Design the fixed half of a drone arm's folding joint. Datum: its outboard face on the arm's axis; x outward, y left, z up.

- Inner tube: rounded square, 35 across, 10 corners, ending at x -7. It has 3.1 holes in all four sides at x -55 and -27, and an 8 hole on top at -41.
- Outer arm: swings 113 degrees sideways on a vertical M4 bolt in a bush 7 x 33 at (-7, -30). Its plug, a round end of radius 17.1 at x 0 and 17.6 at 48, must be held from the +y side. An ear 32.6 high joins the plug to the bush: its inboard face lies at x -3.9 from y -9.6 to -19.4, and round the bush it reaches x -13.5.
- Lock sleeve: screws over both halves; pitch 8, three turns from x 7, diameters 40 and 43, with a 30 degree cone from x 44.4.
- Storage clip: turns on a vertical 4 mm pin at (-5, 31.5), its cheeks at z ±15.5. It stops at 10 and 37 degrees from x toward y, and an upright spring wire in it, 1.25 thick and 9.4 from the pin, must snap off a lobe at each stop. A wave washer takes 0.7 under the upper cheek.

Leads pass through the middle. The rotor lifts 100 N at x 373.5. Outdoors, in spray. 6,000 yearly.

Lift puts 100 x 0.3735 = 37 N m through this joint, and socket, hinge, thread and clip post all meet in it. At 6,000 a year, moulding them together in PA6-GF30 is far cheaper than machining. It takes three slides: one from inboard for the socket, one from outboard for the seat and the gap between the lugs, and one from the -y side for the three pockets behind that gap.

The socket holds 58 mm of the tube in a wall about 2.5 to 3.3 mm thick, but only 1.4 mm where the narrow pockets at the lugs' roots come nearest to the socket's corners, and 1.5 mm where the slanted pockets beside them do. It is drafted, except for an 8 mm land along each side, which guides the tube and backs the rivets.

Outboard stands a half-round tongue with half the thread. Its open side lets the arm swing away. The seam is upright, so lift doesn't push the halves apart. The seat leaves the tongue 2.8 to 2.6 mm thick under the thread.

Two lugs, 6 mm thick and 33 mm apart, hold the bush, with pockets for bolt head and nut. Pivot, pin and rivet holes are drilled in a jig after moulding, so that they line up.

CAD program (CadQuery, mm):

```python
"""Fork."""

import math
import cadquery as cq

UP = (0, 0, 1)
DOWN = (0, 0, -1)
LEVEL, UPRIGHT = cq.Plane.named("XY"), cq.Plane.named("XZ")
BOTH, ALONG = (1, -1), cq.Plane.named("YZ")  # the z of ALONG runs along an arm
DRAFT = 0.7
ARM_STEP = 60
INNER_AF = 35
INNER_CORNER = 10
INNER_TO = 323
SOCKET_AF = INNER_AF + 0.4
LEAD_IN = 1
FLANGE_X, FORK_L, FORK_AF, FLANGE_T, FLANGE_AF, FLANGE_WALL, FORK_BEAD, FORK_LAND = 330, 65, 42, 12, 45, 3, (2.5, 0.8), 8
FORK_RIVETS, RIVET_HOLE, FORK_PORT_X, FORK_PORT_D, WIRE_BORE = (-55, -27), 3.1, -41, 8, 26
PIVOT = (-7, -30)
LUG_GAP = 33
FOLD = 113
EAR_NECK, EAR_ROOT, EAR_PLAY = (-3.9, 4.2), -9.6, 0.3  # the hinge's ear, 8 thick, lies in a recess of the flange
TONGUE_L = 48
TONGUE_R = 20
SEAT_R = (17.1, 17.6)
PITCH = 8
TURNS = 3
THREAD_FROM = 7
THREAD_R = 21.5
THREAD_TIP = 1.8
CONE_FROM, CONE_ANGLE = 44.4, 30  # the sleeve draws up on one cone, half on the tongue and half on the plug, and wedges the plug into its seat
POST = (-5, 31.5)
POST_HALF = 6
POST_H = 15.5
CLIP_REST = 10
DETENT_R = 9.4
DETENT_D = 1.25
DETENT_LIFT = 0.45
LOBE_H = 2.5
WAVE_GAP = 0.7
PIVOT_SEATS = (20, -19.5)
PIVOT_POCKET = 9.5
NUT_POCKET = 7.3
PIVOT_HOLE = 4.1


def sin(angle):
    return math.sin(math.radians(angle))


def cos(angle):
    return math.cos(math.radians(angle))


def tan(angle):
    return math.tan(math.radians(angle))


def polar(r, angle):
    return r * cos(angle), r * sin(angle)


def outline(points, radius=0):
    """A face through corners (x, y) or (x, y, radius)."""
    if sum(a[0] * b[1] - a[1] * b[0] for a, b in zip(points, [*points[1:], points[0]])) < 0:
        points = points[::-1]
    face = cq.Face.makeFromWires(cq.Wire.makePolygon([cq.Vector(p[0], p[1], 0) for p in points], close=True))
    for p in points:
        r = p[2] if len(p) > 2 else radius
        if r:
            corner = min(face.Vertices(), key=lambda v: math.hypot(v.X - p[0], v.Y - p[1]))
            face = face.fillet2D(r, [corner])
    return face


def mirrored(points):
    """An outline from its half on the +y side."""
    return [*points, *[(p[0], -p[1], *p[2:]) for p in points[::-1] if p[1]]]


def oblong(x0, x1, y0, y1, radius=0):
    return outline([(x0, y0), (x1, y0), (x1, y1), (x0, y1)], radius)


def square(across, radius):
    return oblong(-across / 2, across / 2, -across / 2, across / 2, radius)


def hexagon(across, turn=0):
    return outline([polar(across / 2 / cos(30), turn + 60 * k) for k in range(6)])


def prism(face, z0, z1, draft=0, on=LEVEL):
    """The face carried from z0 to z1, narrowing by the draft."""
    solid = cq.Solid.extrudeLinear(face, cq.Vector(0, 0, abs(z1 - z0)), draft)
    if z1 < z0:
        solid = solid.mirror("XY")
    return cq.Workplane(obj=solid.moved(cq.Location(on) * cq.Location(cq.Vector(0, 0, z0))))


def peg(d, z0, z1, x=0, y=0, draft=0, on=LEVEL):
    """A cylinder or cone, d across at z0."""
    foot, way, h = cq.Vector(x, y, z0), cq.Vector(*(UP if z1 > z0 else DOWN)), abs(z1 - z0)
    if draft:
        solid = cq.Solid.makeCone(d / 2, d / 2 - h * tan(draft), h, foot, way)
    else:
        solid = cq.Solid.makeCylinder(d / 2, h, foot, way)
    return cq.Workplane(obj=solid.moved(cq.Location(on)))


def spun(profile, on=LEVEL):
    """The profile (radius, z) revolved."""
    solid = cq.Workplane("XZ").polyline(profile).close().revolve(360, (0, 0, 0), (0, 1, 0)).val()
    return cq.Workplane(obj=solid.moved(cq.Location(on)))


def drilled(bores):
    """The room of drilled holes, each (at, along, d, depth)."""
    return [spun([(0, 0), (d / 2, 0), (d / 2, depth), (0, depth + d / 2 / tan(59))],
                 cq.Plane(origin=at, xDir=(1, 0, 0), normal=along)) for at, along, d, depth in bores]


SIDES = ((1, 0), (0, 1), (-1, 0), (0, -1))


def leaning_square(across, radius):
    """A rounded square whose sides lean in from the parting line."""
    h = across / 2
    return outline(mirrored([(h, 0), (h - h * tan(1), h, radius), (-h + h * tan(1), h, radius), (-h, 0)]))


def both_ways(face, height, draft=1):
    """A prism drafted up and down from the parting line."""
    return [prism(face, 0, s * height, draft) for s in BOTH]


def helix_turns(foot, tip, width, count, pitch=PITCH, start=THREAD_FROM, angle=60):
    """Turns of a coarse thread about z, as wide as this at the tip radius."""
    flank = abs(tip - foot) * tan(angle / 2)
    section = [(foot, -width / 2 - flank), (tip, -width / 2), (tip, width / 2), (foot, width / 2 + flank)]
    helix = cq.Wire.makeHelix(pitch, pitch, tip)
    turn = cq.Workplane("XZ").polyline(section).close().sweep(helix, isFrenet=True, clean=False)
    return [turn.translate((0, 0, start + pitch * k)) for k in range(count)]


def on_cone(r):
    return r, CONE_FROM + (TONGUE_R - r) / tan(CONE_ANGLE)


def threaded_barrel():
    """The thread that tongue and plug share, half each."""
    barrel = spun([(0, 0), (TONGUE_R, 0), on_cone(TONGUE_R), on_cone(17), (0, on_cone(17)[1])]).rotate((0, 0, 0), (0, 0, 1), 100)
    for turn in helix_turns(TONGUE_R - 0.4, THREAD_R, THREAD_TIP, TURNS):
        barrel = barrel.union(turn)
    return cq.Workplane(obj=barrel.val().moved(cq.Location(ALONG)))


CLIP_WAY = 90 + ARM_STEP - FOLD
FORK_BORES = [*[((x, u * (FORK_AF / 2 + 1), v * (FORK_AF / 2 + 1)), (0, -u, -v), RIVET_HOLE, 5) for x in FORK_RIVETS for u, v in SIDES],
              ((FORK_PORT_X, 0, FORK_AF / 2 + 1), DOWN, FORK_PORT_D, 5),
              ((*PIVOT, FLANGE_AF / 2), DOWN, PIVOT_HOLE, FLANGE_AF + 1), ((*POST, POST_H), DOWN, 4, 2 * POST_H + 3)]


def post_plan():
    """The clip swivels on this round nose, and stops on the flat at each side of it."""
    def on_flat(way, along):
        return POST[0] + POST_HALF * cos(way) - along * sin(way), POST[1] + POST_HALF * sin(way) + along * cos(way)

    nose = on_flat(CLIP_REST, POST_HALF * tan((CLIP_WAY - CLIP_REST) / 2))
    return outline([(-1, 19), on_flat(CLIP_REST, -6), (*nose, POST_HALF), (*on_flat(CLIP_WAY, 6), 1), (-FLANGE_T + 1, POST[1] + 3, 4), (-FLANGE_T + 1, 19)])


def lobe_plan():
    """The detent's wire rides over it, and lies against its flank at each of the clip's stops."""
    crest, half = DETENT_R - DETENT_D / 2 + DETENT_LIFT, (CLIP_WAY - CLIP_REST) / 2
    side = [polar(crest, 0), polar(crest, half - 4), polar(crest - 0.8, half + 2), polar(POST_HALF - 1, 2 * half)]
    face = outline(mirrored(side))
    return face.rotate(cq.Vector(0, 0, 0), cq.Vector(0, 0, 1), CLIP_REST + half).translate(cq.Vector(*POST, 0))


def tongue_seat():
    return spun([(0, 0), (SEAT_R[0], 0), (SEAT_R[1], TONGUE_L), (0, TONGUE_L)], ALONG)


def lug_gap():
    """The room between the fork's lugs and in its flange, for the plug's ear."""
    back, neck, root, h = PIVOT[0] - 7.5, EAR_NECK[0] - EAR_PLAY, EAR_ROOT + EAR_PLAY, LUG_GAP / 2
    plan = outline([(0.01, root + 0.1), (neck, root), (neck, -19), (neck - 3.8, -21.9), (back, -22), (back, -60), (0.01, -60)])
    side = outline([(back, 0.05 - h), (1, -h - 0.13), (1, h + 0.13), (back, h - 0.05)])
    return prism(plan, -h - 1, h + 1).intersect(prism(side, 0, 70, on=UPRIGHT))


def fork_socket():
    """Drafted, but for a land along each side that guides the tube and takes its rivets. The tube stops on a step at each side."""
    end, wide = INNER_TO - FLANGE_X, SOCKET_AF + 1.4
    socket = prism(square(wide, INNER_CORNER + 0.7), -FORK_L, -FLANGE_WALL, 0.55, ALONG)
    for a, b in ((FORK_LAND / 2, 30), (30, FORK_LAND / 2)):
        socket = socket.cut(prism(oblong(-a, a, -b, b), -FORK_L + LEAD_IN / 2, 0, on=ALONG))
    return (
        socket
        .union(prism(square(wide, INNER_CORNER + 0.7), -FORK_L, -FORK_L + LEAD_IN, 45, ALONG))
        .union(prism(square(SOCKET_AF, INNER_CORNER), -FORK_L, -FLANGE_WALL, on=ALONG))
        .cut(prism(oblong(-30, EAR_ROOT + FLANGE_WALL, -30, 30), 0, end, 2, ALONG))
        .cut(prism(oblong(14.5, 30, -2, 2), 0, end, 2, ALONG))
    )


def fork_moulding():
    px, py = PIVOT
    top = FLANGE_AF / 2
    lugs = outline([(0, -8), (0, py - 7.5, 6), (px - 16, py - 7.5, 4), (px - 16, -20), (-FLANGE_T, -8)])
    fans = [[(px + r * cos(a), py + r * sin(a)) for r, a in ((6.8, a0 + 3), (reach, a0), (reach, a1), (6.8, a1 - 3))]
            for a0, a1, reach in ((140, 166, 13), (175, 203, 14.4))]

    solids = []
    for across, back, front in ((FORK_AF, -FORK_L, -1), (FORK_AF + 2 * FORK_BEAD[1], -FORK_L, FORK_BEAD[0] - FORK_L), (FLANGE_AF, -FLANGE_T, 0)):
        body = prism(leaning_square(across, INNER_CORNER + 3), back - 1, front + 1, on=ALONG)
        solids += [body.intersect(s) for s in both_ways(oblong(back, front, -30, 30), 30, 0.6)]
    solids += both_ways(lugs, top, 0.6)
    solids += [prism(post_plan(), 0, end, 1) for end in (POST_H - WAVE_GAP, -POST_H)]
    solids += both_ways(lobe_plan(), LOBE_H)
    solids.append(prism(oblong(0, 30, -30, 30), 0, TONGUE_L - 0.5, on=ALONG).intersect(threaded_barrel()))
    solids.append(peg(2 * TONGUE_R + 1, -1, 0.5, on=ALONG).intersect(prism(oblong(0, 30, -30, 30), -1, 1, on=ALONG)))

    rooms = [tongue_seat(), lug_gap(), fork_socket(), peg(WIRE_BORE, 0, INNER_TO - FLANGE_X, draft=1, on=ALONG)]
    rooms += [prism(outline(fan), s * top, s * (top - 4), 2) for fan in fans for s in BOTH]
    for s in BOTH:
        rooms += [
            peg(3.6, s * POST_H, 0, *POST, DRAFT),
            prism(oblong(-8.6, -2.4, 22.2, 27.2, 1), s * POST_H, s, 1),
            prism(oblong(-20, -9.5, -20.2, -16.8), s * top, s * 14.8, 1),
            prism(outline([(-3.3, -17.5), (-3.3, -10.5), (-11.5, -10.5), (-17.8, -17.5)]), s * top, s * 19, 1),
        ]
    rooms.append(peg(PIVOT_POCKET, top, PIVOT_SEATS[0], px, py, 2))
    rooms.append(prism(hexagon(NUT_POCKET), -top, PIVOT_SEATS[1], 1).translate((px, py, 0)))
    rooms += [prism(oblong(px - 14, px - 9.5, z - 4.5, z + 4.5), -py + 8, 21.5, 1, UPRIGHT) for z in (-11, 0, 11)]

    moulding = cq.Workplane("XY")
    for solid in solids:
        moulding = moulding.union(solid)
    for room in rooms:
        moulding = moulding.cut(room)
    return moulding


part = fork_moulding()
for hole in drilled(FORK_BORES):
    part = part.cut(hole)

result = part
```
